A sweeper's broom lever is a 3 mm spring leaf, bent sideways by hand to free it; this gate guides it and holds it with the broom up. Measure back from the front panel's inner face, up from the deck, and right from the machine's middle. The lever pivots 176 mm back and 177 up, its outer face 368.5 right; its 14 mm neck's centreline passes 30 mm ahead of the pivot and 6 above, leaning 9.6 degrees forward when raised, and swings from 0.7 degrees forward to 21 aft, the broom landing at 9. The panel has 6.6 mm holes for M6 screws 265 up, at 226 and 316 right, above a beam that ends at 252.5; an M12 control sits 131 back, 343 up and 290 right, leaning 22 degrees forward. Beyond 180 back, keep clear within 342 of the middle for the filter. The lever may push with 300 N; 300 a year.

One bend makes this piece: a flange for the panel and a plate square to the control, sloping up to the rear at 22 degrees. It is 3 mm S235, laser cut, bent and powder coated. The flange ends 2 mm above the beam.

The slot is about 88 mm long, for the whole swing. Near its front a tooth reaches 5 mm past the lever's outer face, so it covers the 3 mm leaf fully. Its front face is square and holds the raised lever. The tooth's root is nearly 10 mm wide, and 300 N shears it with only about 10 MPa.

Behind a 2 mm land, a 35 degree ramp lets the lever spring straight by about 8 degrees, before the broom lands. From there the slot's edge stands 2.5 mm off the lever, so the broom floats without rubbing. Pushed forward, the lever climbs the same ramp and snaps home.

A cut-out at the rear inner corner lets the filter by, and a 12.5 mm hole takes the control.

The model, in CadQuery:

```python
"""Lever gate.

x runs forward, y to the left and z up. The front panel's inner face is at x = 330, the machine's middle at y = 0 and the deck at z = 400.
"""

from math import atan2, degrees, radians, tan
import cadquery as cq

SKIN = 2
SHEET = 3
PLATE = 4
HEAVY = 6
BODY_X = (-660, 332)
HINGE_BEAM_TOP = 652.5
ARM_Y = 366.5
ARM_OUT = ARM_Y + HEAVY
LEVER_AT = (154, 577)
LEVER_SCREWS = [(30, -20), (30, 6)]
LEVER_BEND = (63, 201)
CRANK_Y = ARM_OUT - PLATE
LEVER_SWING = (-0.7, 21)
NOTCH = 5
NECK_W = 14
GATE_TOOTH = (2, 35)
FLOAT_GAP = 2.5
GATE_TILT = 22
GATE = cq.Location((BODY_X[1] - SKIN, 0, 690), (0, 1, 0), GATE_TILT)
GATE_SCREWS = [(-316, 665), (-226, 665)]
KNOB_AT = (-141, -290)


def heading(a, b):
    return degrees(atan2(b[1] - a[1], b[0] - a[0]))


def spot(place, x=0, y=0, z=0):
    return (place * cq.Location((x, y, z))).toTuple()[0]


BLADE = cq.Location((*LEVER_SCREWS[1], 0), (0, 0, 1), heading(LEVER_SCREWS[1], LEVER_BEND))  # the lever's free length runs along x


def gate_x(turn, edge):
    """Where the lever's rear (1) or front (-1) edge meets the gate."""
    lever = cq.Location((LEVER_AT[0], 0, LEVER_AT[1]), (0, 1, 0), -turn) * cq.Location((0, 0, 0), (1, 0, 0), 90)
    line = GATE.inverse * lever * BLADE * cq.Location((0, edge * NECK_W / 2, 0))
    (x0, _, z0), (x1, _, z1) = spot(line), spot(line, 1)
    return (min if edge > 0 else max)(x0 + (x1 - x0) * (z - z0) / (z1 - z0) for z in (0, -SHEET))


(x, _, z), y = spot(GATE), -CRANK_Y
front, notch, back = gate_x(LEVER_SWING[0], -1), gate_x(0, 1), gate_x(LEVER_SWING[1], 1)
crest, ramp = notch - GATE_TOOTH[0], (NOTCH + FLOAT_GAP) / tan(radians(GATE_TOOTH[1]))

# the bent sheet
inner_z = z - SHEET * tan(radians((90 - GATE_TILT) / 2))
body = (
    cq.Workplane("XZ", origin=(0, -212, 0))
    .polyline([
        (x, HINGE_BEAM_TOP + 2),
        (x, z),
        spot(GATE, -228)[::2],
        spot(GATE, -228, 0, -SHEET)[::2],
        (x - SHEET, inner_z),
        (x - SHEET, HINGE_BEAM_TOP + 2),
    ])
    .close()
    .extrude(182)
)
body = body.edges(cq.selectors.NearestToPointSelector((x, -303, z))).fillet(2 * SHEET)
body = body.edges(cq.selectors.NearestToPointSelector((x - SHEET, -303, inner_z))).fillet(SHEET)

# openings in the sloping part
gate_plane = cq.Plane(GATE)
lever_slot = (
    cq.Workplane(gate_plane)
    .polyline([
        (front, y - 0.3),
        (front, y + NOTCH + 6),
        (back, y + NOTCH + 6),
        (back, y - FLOAT_GAP),
        (crest - ramp, y - FLOAT_GAP),
        (crest, y + NOTCH),
        (notch, y + NOTCH),
        (notch, y - 0.3),
    ])
    .close()
    .extrude(10, both=True)
)
filter_gap = (  # lets the filter by
    cq.Workplane(gate_plane)
    .center(-215, -273.5)
    .placeSketch(cq.Sketch().rect(50, 147).vertices().fillet(6))
    .extrude(10, both=True)
)
knob_hole = cq.Workplane(gate_plane).moveTo(*KNOB_AT).circle(12.5 / 2).extrude(10, both=True)
body = body.cut(lever_slot).cut(filter_gap).cut(knob_hole)

# screw holes in the upright flange
screw_holes = (
    cq.Workplane("YZ", origin=(x, 0, 0))
    .pushPoints(GATE_SCREWS)
    .circle(6.6 / 2)
    .extrude(5, both=True)
)

result = body.cut(screw_holes)
```
